Four of these per product, 400 a year, clamp a wheelchair's lap tray to armrests 20 to 26 mm thick, and each must close the force of one M5 hand screw within itself, since the plywood tray above and the wooden lip below can't carry it for long. Take the corner where the tray's underside meets the inner face of the wooden runner as datum: the armrest's edge starts 6.5 mm inward, the lip's top lies 32 mm down and reaches 20 mm inward, and the screw stands 12 mm inward, pushing up on the armrest through a pad 4 mm high. Tray and lip may each be recessed by up to 4 mm over a length of 45 mm; the screw gives 300 N by hand and 600 N when overtightened, and drinks get spilled here.

A U round the armrest's edge turns the clamp force back on itself. I fold it from 3 mm S235, 36 mm wide. The screw acts 10 mm from the middle of the web, so 300 N gives 3,000 N·mm on 54 mm³, or 56 MPa, plus 3 MPa of pull. At 600 N it is about 117 MPa, half of yield.

The legs' inner faces are 32 mm apart, so they lie level with tray and lip once let in. The short leg carries a self-clinching M5 nut in a 6.4 mm hole, 8.5 mm from the web, where the nut's 8.7 mm body just clears the bend. Nut, pad and the thickest armrest together fill the 32 mm.

The long leg reaches 30.5 mm and has two holes for wood screws, countersunk on the inside so that the armrest lies flat. These only keep the channel in place. All holes are drilled in a jig after folding, and zinc plating deals with the spills.

CAD program (OpenSCAD, mm):

```openscad
/*
Clamp channel. y points up, z inward from the runner, and x along it.
The origin lies 3.5 mm inward of the brief's datum and 16 mm below it, with the screw's axis at x = 0.
*/

$fn = 96;
eps = 0.01;

CLINCH_HOLE = 6.4;  // M5
WOOD_D = 3.5;
WOOD_CLEAR = 4;
RUNNER_W = 12;
RUNNER_H = 32;
LIP_W = 32;
CLAMP_IN = 18;
CHANNEL_W = 36;
CHANNEL_T = 3;
CHANNEL_R = 3;
CHANNEL_PLAY = 0.5;
CHANNEL_REACH = 40;
CHANNEL_SCREW_IN = 33;
CHANNEL_SCREW_Y = 10;
// from the runner's middle to the web's inside, and to the lip's edge
CHANNEL_IN = RUNNER_W / 2 + CHANNEL_PLAY + CHANNEL_T;
LIP_IN = LIP_W - RUNNER_W / 2;

CHANNEL_NUT = [0, CLAMP_IN - CHANNEL_IN];
CHANNEL_SCREWS = [for (side = [1, -1]) [side * CHANNEL_SCREW_Y, CHANNEL_SCREW_IN - CHANNEL_IN]];


module panel(u0, u1, v0, v1, r) {
    offset(r) offset(delta = -r)
        translate([u0, v0]) square([u1 - u0, v1 - v0]);
}

// Places an (x, z) drawing at y; it is extruded towards -y.
module across(y) {
    translate([0, y, 0]) rotate([90, 0, 0]) children();
}

// A U of sheet, along x. The web's inside is z = 0; the cheeks stand at y = +-half.
module folded(length, half, height, t, r) {
    rotate([90, 0, 90])
        linear_extrude(length, center = true)
            difference() {
                panel(-half - t, half + t, -t, height, r + t);
                panel(-half, half, 0, height + t, r);
            }
}

// The sheet's outline in (x, z), with rounded corners at the cheek's end.
module cheek(end) {
    w = CHANNEL_W / 2;
    panel(-w, w, -2 * (CHANNEL_T + CHANNEL_R), end - CHANNEL_IN, CHANNEL_R);
}

// The long leg lies on the armrest and is screwed to the tray; the short one carries the clamp screw's nut.
module channel_sheet() {
    half = RUNNER_H / 2;
    side = half + CHANNEL_T + 1;
    intersection() {
        folded(CHANNEL_W + 2, half, CHANNEL_REACH, CHANNEL_T, CHANNEL_R);
        union() {
            across(side) linear_extrude(side) cheek(CHANNEL_REACH);
            across(eps) linear_extrude(side + eps) cheek(LIP_IN);
        }
    }
}

// A countersunk hole up along z, with its head at z = 0.
module screw_hole() {
    translate([0, 0, -eps])
        cylinder(d = WOOD_CLEAR, h = CHANNEL_T + 2 * eps);
    translate([0, 0, -eps])
        cylinder(r1 = WOOD_D + eps, r2 = WOOD_CLEAR / 2, h = WOOD_D - WOOD_CLEAR / 2 + eps);
}

difference() {
    channel_sheet();
    across(-RUNNER_H / 2 + eps)
        translate(CHANNEL_NUT)
            cylinder(d = CLINCH_HOLE, h = CHANNEL_T + 2 * eps);
    for (p = CHANNEL_SCREWS)
        translate([p[0], RUNNER_H / 2, p[1]])
            rotate([-90, 0, 0])
                screw_hole();
}
```
